One plug design must close both valve bores of a hydraulic motor: two per motor, 8,000 a year. Each plug also backs a spring and stops a valve.

Heights are from the floor of a recess in the aluminium body, 22 mm wide and 4 deep; nothing may stand out of the recess. Below the floor the bore is 17.4 mm to -2.8, with a lead-in for a seal, then M16 x 1.5 to -14.

The springs rest at -11. One is 8.5 mm outside and 7.5 inside. The other pushes with up to 455 N through a shim of 7 mm bore and 13 mm outside. Both valves must be stopped at -15, on the bore's axis.

Pressure reaches 250 bar over the 17.4 mm bore, or 5.9 kN. The outside sees rain and grit. Workshops must be able to open it with a hexagon key.

At this load and quantity a bar-turned plug in free-cutting 11SMnPb30 is enough, with zinc plating against rain.

The head is 21 mm across and 3.5 high, so it stays 0.5 mm inside the recess. Under it a 13.8 mm neck carries an O-ring 13.3 x 2.2. In the 17.4 mm bore the cord has 1.8 mm of room, a squeeze of 18%. The neck is also the thread's run-out. The thread then engages for about 7 mm.

The end face at -11 backs the springs. From it a 6.8 mm pin, 4 mm long, reaches -15. It centres the shim and the smaller spring, and stops the valve.

The 8 mm hexagon socket is 5 mm deep, with a pilot hole to 6.5 mm that gives the broach's chips room. Round the socket the neck keeps 94 mm². Oil under the head pulls it with 2.2 kN, or 23 MPa, on top of the tightening.

CAD program (build123d, mm):

```python
"""Valve plug. M16 x 1.5 with an O-ring neck as in ISO 6149; its pin stops the valve."""

from math import radians, tan
from build123d import *

POINT_ANGLE = 140
PLUG_D = 16
PLUG_L = 11
PLUG_HEAD_D = 21
PLUG_HEAD_H = 3.5
PLUG_NECK_D, PLUG_NECK_L, PLUG_PIN_D, PLUG_PIN_L = 13.8, 2.8, 6.8, 4
PLUG_SOCKET, PLUG_SOCKET_DEPTH, PLUG_PILOT_DEPTH = 8, 5, 6.5


def point_length(d, angle=POINT_ANGLE):
    return d / 2 / tan(radians(angle / 2))


def turned(outline):
    """A solid of revolution about Z from (diameter, z) corners."""
    with BuildPart() as part:
        with BuildSketch(Plane.XZ):
            Polygon(*[(d / 2, z) for d, z in outline], align=None)
        revolve(axis=Axis.Z)
    return part.part


def drilling(*steps, point=POINT_ANGLE):
    """A stepped hole down from z = 0, as (diameter, depth) steps; the last ends in a drill's point."""
    outline, top = [(0, 0)], 0
    for d, depth in steps:
        outline += [(d, -top), (d, -depth)]
        top = depth
    return turned(outline + [(0, -top - point_length(d, point))])


end = -PLUG_L - PLUG_PIN_L
with BuildPart() as plug:
    add(turned([(0, PLUG_HEAD_H), (PLUG_HEAD_D - 1, PLUG_HEAD_H), (PLUG_HEAD_D, PLUG_HEAD_H - 0.5), (PLUG_HEAD_D, 0), (PLUG_NECK_D, 0),
                (PLUG_NECK_D, -PLUG_NECK_L), (PLUG_D, -PLUG_NECK_L), (PLUG_D, 1 - PLUG_L), (PLUG_D - 2, -PLUG_L), (PLUG_PIN_D, -PLUG_L),
                (PLUG_PIN_D, end + 0.5), (PLUG_PIN_D - 1, end), (0, end)]))
    with Locations((0, 0, PLUG_HEAD_H)):
        add(drilling((PLUG_SOCKET, PLUG_PILOT_DEPTH)), mode=Mode.SUBTRACT)
    with BuildSketch(Plane.XY.offset(PLUG_HEAD_H)):
        RegularPolygon(PLUG_SOCKET / 2, 6, major_radius=False)
    extrude(amount=-PLUG_SOCKET_DEPTH, mode=Mode.SUBTRACT)

result = plug.part
```
